- Supports the free ends of three planet pins in a wheel's gear stage, and carries the wheel's second bearing.
- All heights are from the carrier's face, z = 0.
- Carrier: 40 mm register just below z = 0, and three M3 threads on a 34 mm circle at 60°, 180° and 300°.
- Planets: 19 mm over the teeth, on a 13.5 mm radius at 0°, 120° and 240°, filling z = 0 to 11.1 with their washers.
- Pins: 5 mm, ending at z = 13.8. Each takes 864 N.
- Wheel bearing: 25 × 37 × 7 from z = 15.5, 1.3 kN.
- Sun shaft's bearing: 10 × 19 × 5 from z = 17.5, on a wave washer 1 mm high when fitted.
- A fixed ring gear surrounds it, 44 mm over its tooth tips; the case's ceiling is at z = 15.6 outside the bearing.

Held at one end only, a pin would bend under 864 × 5.55 Nmm, or 390 MPa. A plate across the far ends cuts that to about half, so this part is a plate on three legs. It saves no more because the pin first bends through 0.005 mm of play in its seat, which then props its end but does not clamp it.

It is turned from 7075 bar, then milled and drilled. At 43 mm outside, it clears the ring gear's teeth by 0.5 mm. Pockets of 11 mm radius round each planet leave 1.5 mm to the teeth, and what remains between them forms the legs. The leg tips reach 1 mm past the carrier's face and centre on its register.

The screw heads sit deep in the legs, at z = 6, so M3 × 12 screws reach 6 mm into the carrier.

The plate is 3.9 mm thick. Its pin seats are blind, so no pin can walk out.

One hub carries both bearings, with 3 mm of wall between the 25 mm journal and the 19 mm bore.

The model, in CadQuery:

```python
"""Planet cage."""

import math
import cadquery as cq

FLOOR_Z = 0
SLIP = 0.04
OVERSIZE = 0.01  # a k5 journal over its bearing
CLEARANCE = {2.5: 2.9, 3: 3.4, 4: 4.3}
MODULE = 0.5
SUN_TEETH = 18
PLANET_TEETH = 36
PLANET_R, PLANETS = MODULE * (SUN_TEETH + PLANET_TEETH) / 2, [0, 120, 240]
GEAR_W = 11
END_PLAY = 0.1
PIN_D = 5
PIN_L = 19.8
PIN_SINK = 6
PIN_SLIP = 0.01
OUTPUT_BEARING = (40, 52, 7)
CAGE_BEARING = (25, 37, 7)
REAR_BEARING = (10, 19, 5)
CAGE_BEARING_Z = 15.5
REAR_Z = 17.5
CAGE_R, CAGE_TOP, CAGE_TIP_Z, CAGE_SHOULDER_R, CAGE_POCKET_R, CAGE_WINDOW_R = 21.5, 15, -1, 13.8, 11, 12
CAGE_SCREW_R, CAGE_SCREWS, CAGE_SEAT, CAGE_CBORE = 17, [60, 180, 300], 6, 6
WAVE_H = 1


def polar(r, angle):
    return r * math.cos(math.radians(angle)), r * math.sin(math.radians(angle))


def circle_of(r, angles):
    return [polar(r, a) for a in angles]


def level(z):
    return cq.Workplane("XY", origin=(0, 0, z))


REAR_TOP = REAR_Z + REAR_BEARING[2]
JOURNAL_R = OUTPUT_BEARING[0] / 2
CAGE_Z, CAGE_HUB_R = GEAR_W + END_PLAY, (CAGE_BEARING[0] + OVERSIZE) / 2
PIN_SEAT = PIN_L - PIN_SINK - CAGE_Z + 0.2
PIN_REAMED = PIN_SEAT - 0.55
CAGE_OUTSIDE = [
    (CAGE_R, CAGE_TIP_Z),
    (CAGE_R, CAGE_TOP - 0.4),
    (CAGE_R - 0.4, CAGE_TOP),
    (CAGE_SHOULDER_R, CAGE_TOP),
    (CAGE_SHOULDER_R, CAGE_BEARING_Z),
    (CAGE_HUB_R, CAGE_BEARING_Z),
    (CAGE_HUB_R, REAR_TOP - 0.2 - 0.4),
    (CAGE_HUB_R - 0.4, REAR_TOP - 0.2),
]
CAGE_SEAT_BORE = [
    (REAR_BEARING[1] / 2 + 0.3, REAR_TOP - 0.2),
    (REAR_BEARING[1] / 2, REAR_TOP - 0.2 - 0.3),
    (REAR_BEARING[1] / 2, REAR_Z - WAVE_H),
    (7, REAR_Z - WAVE_H),
]
CAGE_LEGS = [
    (7, CAGE_Z),
    (CAGE_WINDOW_R, CAGE_Z),
    (CAGE_WINDOW_R, FLOOR_Z),
    (JOURNAL_R + SLIP / 2, FLOOR_Z),
    (JOURNAL_R + SLIP / 2, CAGE_TIP_Z + 0.3),
    (JOURNAL_R + SLIP / 2 + 0.3, CAGE_TIP_Z),
]

# Its three legs centre on the carrier, and its hub carries the wheel's second bearing
cage = (
    cq.Workplane("XZ")
    .polyline(CAGE_OUTSIDE + CAGE_SEAT_BORE + CAGE_LEGS)
    .close()
    .revolve(360, (0, 0, 0), (0, 1, 0))
)
# Planet pockets, open to the outside
pockets = (
    level(CAGE_TIP_Z)
    .polarArray(PLANET_R + CAGE_POCKET_R / 2, PLANETS[0], 360, len(PLANETS))
    .slot2D(3 * CAGE_POCKET_R, 2 * CAGE_POCKET_R)
    .extrude(CAGE_Z - CAGE_TIP_Z)
)
cage = cage.cut(pockets)
# The pins' seats are blind, so that the pins cannot walk out
for d, depth in ((PIN_D + PIN_SLIP, PIN_REAMED), (PIN_D - 0.2, PIN_SEAT)):
    cage = cage.cut(level(CAGE_Z).pushPoints(circle_of(PLANET_R, PLANETS)).circle(d / 2).extrude(depth))
cage = (
    cage.copyWorkplane(level(CAGE_TOP))
    .pushPoints(circle_of(CAGE_SCREW_R, CAGE_SCREWS))
    .cboreHole(CLEARANCE[3], CAGE_CBORE, CAGE_TOP - CAGE_SEAT, CAGE_TOP)
)

result = cage
```
